- Guards the terminal box on the side of a robot-carried pellet extruder against knocks and stray pellets. The terminals are touch-proof in themselves.
- Datum: the box's front face, outer side and bottom. The box runs 125.5 mm back, 88 mm in and 148 mm up.
- Two M4 threads in the front face, 80 mm in from the outer side, 10 and 138 mm up.
- The extruder's foot stands in the way behind: it begins 58 mm in from the outer side.
- A mounting plate lies 12 mm behind the box.
- Leads enter and leave at the top and bottom.
- It moves with the robot's hand, so keep it light. Taken off for every heater change.
- 400 a year.

The leads need top and bottom open, so the cover is a U that wraps the front, outer side and back of the box. One 1.5 mm sheet of 5052 with two bends makes it. This alloy bends without cracking and is light on a moving hand.

The front flange lies flat on the box and holds both screws. It is 96 mm deep, which leaves about 13 mm of sheet beyond the holes' centres. The rear flange is only 56 mm deep and ends 5 mm short of the extruder's foot. It stands 3.5 mm off the box and takes no screws, since nobody could reach them there.

The outer panel stands 4.5 mm clear of the box. The cover is 160 mm tall, 6 mm more than the box at each end, so it shields the leads where they enter and leave the box. Most of each bend lies beyond it, in the open.

Two screws from the front free it, and it slides off sideways. The sheet is tumbled before powder coating, because hands touch its edges often.

CAD program (OpenSCAD, mm):

```openscad
// Terminal cover.
//
// X runs to the front, Y inward from the outer side and Z up. The box's front face lies at x = 347.5, its outer side at y = -108 and its bottom at z = -102.

$fn = 96;
eps = 0.1;

clear_m4 = 4.5;

cover_sheet = 1.5;
bend_r = cover_sheet;

// the panel
x0 = 220;
x1 = 346;
y0 = -114;
z0 = -108;
z1 = 52;

front_flange = 96;
back_flange = 56;

// the terminal cover's screws
screw_x = 349;
screw_y = -28;
screw_zs = [-92, 36];


// A bend towards +X from the panel's edge, and the flange that rises from it.
module flange(up, t, r) {
    translate([0, r + t]) {
        intersection() {
            difference() {
                circle(r + t);
                circle(r);
            }
            translate([0, -r - t]) square(r + t);
        }
        translate([r, 0]) square([t, up]);
    }
}

// A panel with square flanges on its edges.
module folded() {
    translate([0, 0, z0])
        linear_extrude(z1 - z0) {
            translate([x0, y0]) square([x1 - x0, cover_sheet]);
            translate([x1, y0]) flange(front_flange, cover_sheet, bend_r);
            translate([x0, y0]) mirror([1, 0]) flange(back_flange, cover_sheet, bend_r);
        }
}

difference() {
    folded();
    for (z = screw_zs)
        translate([screw_x - cover_sheet - eps, screw_y, z])
            rotate([0, 90, 0])
                cylinder(d = clear_m4, h = cover_sheet + 2 * eps);
}
```
